The terminal box of a robot is wider than the cast duct it hangs on. Design the piece between them.

Datum: middle of the duct at floor level, seen from behind, x to the right, z up. The duct's face is 216 wide and 106 high, with M6 threads at x ±96, z 15 and 91. An M5 earth screw sits in it at (-92, 53); its ring terminal is 9.5 mm wide and its lead runs toward the middle.

The box has a 5 mm flange, 256 x 114, centred at z 60, with M5 x 10 screws at x ±120, z 10, 60 and 110. The flange has 12 mm holes over the M6 heads and the earth screw. A cable frame, 100 x 58, centred at (0, 53), stands forward from it into the duct.

Cables may pull down with 200 N, 150 mm behind the face. Splashed water. 150 a year.

The box's screws lie at x ±120, outside a casting that ends at ±108, so this plate has to carry their threads. I make it 256 x 114 mm like the flange, from 5 mm 6061-T6. The M5 x 10 screws pass 5 mm of flange and fill 5 mm of thread, one diameter.

The cable pull gives 200 x 0.15 = 30 N·m, or about 150 N on each upper screw. That acts 31 mm from the M6 screws and bends a 30 mm strip, less its 6.6 mm hole, to about 48 MPa, which is little for this alloy.

The window is 112 x 80 mm and clears the cable frame by 5 mm or more. A 16 mm wide notch runs from it to x -100, so that the earth terminal lies on the casting and its lead can reach the window. Laser cutting gives the outline, the window and the four M6 clearance holes in one go; the six threads are then drilled and tapped in a jig.

Bare metal faces would not keep splashed water out, and the flange's 12 mm hole leaves a gap of 1.75 mm round the earth screw's 8.5 mm head, behind which the notch leads into the duct. So I have both faces of the plate set in liquid gasket, a neutral-curing silicone, as an acetic one would attack the earth terminal. Each bead runs all round the window and its notch and leaves the M6 holes outside; the one on the casting also goes round the duct's opening, which at 156 mm is wider than the window. The earth screw's seat is wiped clean before the terminal goes on. Once the box is screwed on, the hole over the earth screw is filled flush with the same silicone.

The model, in CadQuery:

```python
"""Duct plate, drawn flat: the brief's z is y here, and z = 0 lies on the duct's face.

Both faces are set in liquid gasket, which is not drawn.
"""

import cadquery as cq


def corners(dx, dy, centre=(0, 0)):
    return [(centre[0] + i * dx, centre[1] + j * dy) for i, j in ((1, 1), (-1, 1), (-1, -1), (1, -1))]


CLEAR = {3: 3.4, 4: 4.5, 5: 5.5, 6: 6.6, 8: 9, 10: 11, 12: 13.5}
DUCT_WINDOW = (156, 66, 53)  # width, height, middle
DUCT_SCREWS = corners(96, 38, (0, DUCT_WINDOW[2]))
TERMINAL_PLATE, TERMINAL_T, TERMINAL_Z = (256, 114), 5, 60
TERMINAL_SCREWS = [(y, TERMINAL_Z + z) for y in (-120, 120) for z in (-50, 0, 50)]
BASE_EARTH = (-92, DUCT_WINDOW[2])


def pad(width, height, radius, at):
    return (
        cq.Workplane("XY")
        .box(width, height, TERMINAL_T, centered=(True, True, False))
        .edges("|Z")
        .fillet(radius)
        .translate((at[0], at[1], 0))
    )


# for the entry frame, and a notch for the base's earth terminal
window = pad(112, 80, 6, (0, TERMINAL_Z - 1)).union(pad(60, 16, 6, (BASE_EARTH[0] + 22, BASE_EARTH[1])))

result = (
    pad(*TERMINAL_PLATE, 5, (0, TERMINAL_Z))
    .cut(window)
    .faces(">Z")
    .workplane(origin=(0, 0, 0))
    .pushPoints(TERMINAL_SCREWS)
    .hole(5)
    .pushPoints(DUCT_SCREWS)
    .hole(CLEAR[6])
)
```
